A servo motor's front ball bearing, 72 mm outside and 17 wide, has to be held in an aluminium end shield that reaches 110 °C. Measured rearward from the motor's mounting face, the bearing's ring rests on the shield at 14.5; the shield has an 80 mm pilot bore from there to 16.5, then a flat seat 107.6 mm across with four M5 threads on a 95 mm circle at 45°. The winding starts at 24 with an 86 mm bore, and the rotor starts at 38, 75 mm across, and is 84.5 mm across from 43 on. The bearing passes on 2,100 N radially and up to 350 N rearward, in 3,000 motors a year.

Seated straight in aluminium, the ring would lose about 0.07 mm of fit at 110 °C. A steel cup grows with the bearing, so I turn one from C45 hollow bar, with pilot, flange and seat cut in one chucking to keep them true.

The seat is 71.98, a light press, inside a 4 mm wall. A lip 3.16 mm thick closes the rear. It sits 0.16 mm short of the bearing's nominal width, for the screws to clamp the ring against the shield, and it takes the rearward push. A standard ring may be up to 0.12 mm narrow, and with the lip only 0.04 mm short would have up to 0.08 mm of end play. The 0.16 leaves a nip of 0.04 to 0.16 mm; the flange may then stand that far off its seat. The lip's 64 mm bore stays clear of the inner ring.

The flange is 106 mm across and 4 thick, which puts the screws outside the rotor and their low heads just ahead of the winding. The body behind it, 80 mm across, fits inside the winding's bore and ends at least 3.3 mm before the rotor.

The shield's pilot bore also opens when hot. Four screws at about 5 kN each then hold some 3 kN by friction, against 2.1.

The part in CadQuery (millimetres):

```python
"""Bearing retainer. A steel cup, so that the bearing keeps its fit when hot. Its lip clamps the outer ring against the shield, and its screws lie outside the rotor."""

from math import cos, radians, sin
import cadquery as cq

lead_in = 0.5
front_od = 72
front_w = 17
front_at = 14.5
front_seat_d = front_od - 0.02
retainer_d = 80
retainer_flange_d = 106
retainer_circle = 95
retainer_lip_d = 64
retainer_seat, retainer_flange_t, retainer_lip_t, retainer_nip = front_at + 2, 4, 3, 0.16  # clamps even a ring that is 0.12 narrow


def polar(r, angle):
    return r * cos(radians(angle)), r * sin(radians(angle))


retainer_screws = [polar(retainer_circle / 2, 45 + 90 * k) for k in range(4)]

retainer_from, retainer_lip_at = front_at + 0.2, front_at + front_w - retainer_nip
retainer_back, retainer_end = retainer_seat + retainer_flange_t, front_at + front_w + retainer_lip_t

r, flange, seat, lip = retainer_d / 2, retainer_flange_d / 2, front_seat_d / 2, retainer_lip_d / 2
cup = (
    cq.Workplane("XZ")
    .moveTo(seat + lead_in, retainer_from)
    .lineTo(r - 0.3, retainer_from)
    .lineTo(r, retainer_from + 0.3)
    .lineTo(r, retainer_seat)
    .lineTo(flange, retainer_seat)
    .lineTo(flange, retainer_back)
    .lineTo(r + 0.4, retainer_back)
    .tangentArcPoint((r, retainer_back + 0.4), relative=False)
    .lineTo(r, retainer_end - lead_in)
    .lineTo(r - lead_in, retainer_end)
    .lineTo(lip, retainer_end)
    .lineTo(lip, retainer_lip_at)
    .lineTo(seat, retainer_lip_at)
    .lineTo(seat, retainer_from + 2 * lead_in)
    .close()
    .revolve(360, (0, 0, 0), (0, 1, 0))
    .copyWorkplane(cq.Workplane("XY", origin=(0, 0, retainer_back)))
    .pushPoints(retainer_screws)
    .hole(2 * 2.75)
)

result = cup
```
